This is the long arm of a sprue picker, which dips into a mould with the wrist and gripper at its lower end.

Datum: the wrist plate's top, on the arm's axis; z up.
- Guide rail, 15 mm wide, on the face at x −10: M4 screws every 60 mm from z 30.
- Guide blocks at z 82 and 192, and 650 mm higher with the arm down. Above them a collar on the rail then reaches z 944; an M4 screw at y 15 must keep it on.
- Wrist plate: two M5 screws from below at y ±15.
- Chain bracket on the rear face: M4 screws at y 15, z 665 and 735.
- Three 4 mm tubes and a lead enter from the rear at z 632 and leave toward −y at z 34.
- Room: y −22 to 23, x up to 14.
- Load: 226 N along x, 274 mm below the datum. Payload 2 kg, also with the arm level and y vertical.
- 300 a year.

One section along 952 mm calls for an extrusion. It measures 20 x 40 mm, with the deep side along y, where the weight acts when the arm lies level.

A 10 x 20 mm void carries the tubes. It sits off centre, which leaves a 7 mm wall behind the rail for sixteen M4 threads. Two 4.2 mm channels at y ±15 are the core size of M5, so the wrist's screws need only tapping at the end.

The length covers the collar's highest place, and the screw above it.

The weakest section is at the tubes' 18 mm entry hole. There 226 N × 0.906 m = 205 N·m gives about 130 MPa without counting the steel rail, which 6063-T6 bears.

The tubes leave by a 14 mm hole in the side; there is another hole, 12 mm, at z 290. No tube, lead or screw uses that one, and a rubber plug only shuts it again: hole and plug should both be left out. The piece is sawn, drilled and tapped, and left bright.

The part in CadQuery (millimetres):

```python
"""Arm profile."""

import cadquery as cq

SIDES = (-1, 1)
CAP_HEAD = {3: 5.5, 4: 7, 5: 8.5, 6: 10, 8: 13, 10: 16, 12: 18}  # ISO 4762
ARM_SIZE, ARM_VOID, ARM_PORT = (20, 40, 952), (-3, 7, 10), 15
ARM_HALF = ARM_SIZE[0] / 2
TRACK_SCREW_Z = list(range(30, ARM_SIZE[2], 60))
PLUG_D, PLUG_Z = 12, 290
EXIT_D, TUBE_EXIT_Z, ENTRY_D, TUBE_ENTRY_Z = 14, 34, 18, 632
COLLAR_Z = 568
COLLAR_HIGH = 36
COLLAR_RAISE = 340
TOP_SCREW_Z = COLLAR_Z + COLLAR_HIGH + COLLAR_RAISE + CAP_HEAD[4] / 2  # its head keeps the collar on the rail
BRACKET_SCREW_Z = (665, 735)
ARM_PORT_D = 4.2  # the core size of M5


def arm_extrusion():
    """A box with a thick wall for the rail's screws and two screw ports."""
    void = (
        cq.Workplane("XY", origin=((ARM_VOID[0] + ARM_VOID[1]) / 2, 0, 0))
        .box(ARM_VOID[1] - ARM_VOID[0], 2 * ARM_VOID[2], ARM_SIZE[2], centered=(True, True, False))
        .edges("|Z")
        .fillet(2)
    )
    ports = (
        cq.Workplane("XY")
        .pushPoints([(0, s * ARM_PORT) for s in SIDES])
        .circle(ARM_PORT_D / 2)
        .extrude(ARM_SIZE[2])
    )
    return (
        cq.Workplane("XY")
        .box(*ARM_SIZE, centered=(True, True, False))
        .edges("|Z")
        .fillet(1.5)
        .cut(void)
        .cut(ports)
    )


# M4 threads through the thick wall, for the rail
track_screws = (
    cq.Workplane("YZ", origin=(-ARM_HALF, 0, 0))
    .pushPoints([(0, z) for z in TRACK_SCREW_Z])
    .circle(4 / 2)
    .extrude(ARM_HALF + ARM_VOID[0])
)

# M4 threads right across the profile
cross_screws = (
    cq.Workplane("YZ", origin=(-ARM_HALF, 0, 0))
    .pushPoints([(ARM_PORT, z) for z in (TOP_SCREW_Z, *BRACKET_SCREW_Z)])
    .circle(4 / 2)
    .extrude(ARM_SIZE[0])
)

# M5 threads in the lower ends of the ports
end_screws = (
    cq.Workplane("XY")
    .pushPoints([(0, s * ARM_PORT) for s in SIDES])
    .circle(5 / 2)
    .extrude(16)
)

# Tube exit and plug, from the -Y side
front = cq.Workplane("XZ", origin=(1, -ARM_SIZE[1] / 2, 0))
tube_exit = front.center(0, TUBE_EXIT_Z).circle(EXIT_D / 2).extrude(-13)
plug = front.center(0, PLUG_Z).circle(PLUG_D / 2).extrude(-13)

# Tube entry, from the +X side
tube_entry = (
    cq.Workplane("YZ", origin=(ARM_HALF, 0, TUBE_ENTRY_Z))
    .circle(ENTRY_D / 2)
    .extrude(-5)
)

result = (
    arm_extrusion()
    .cut(track_screws)
    .cut(cross_screws)
    .cut(end_screws)
    .cut(tube_exit)
    .cut(plug)
    .cut(tube_entry)
)
```
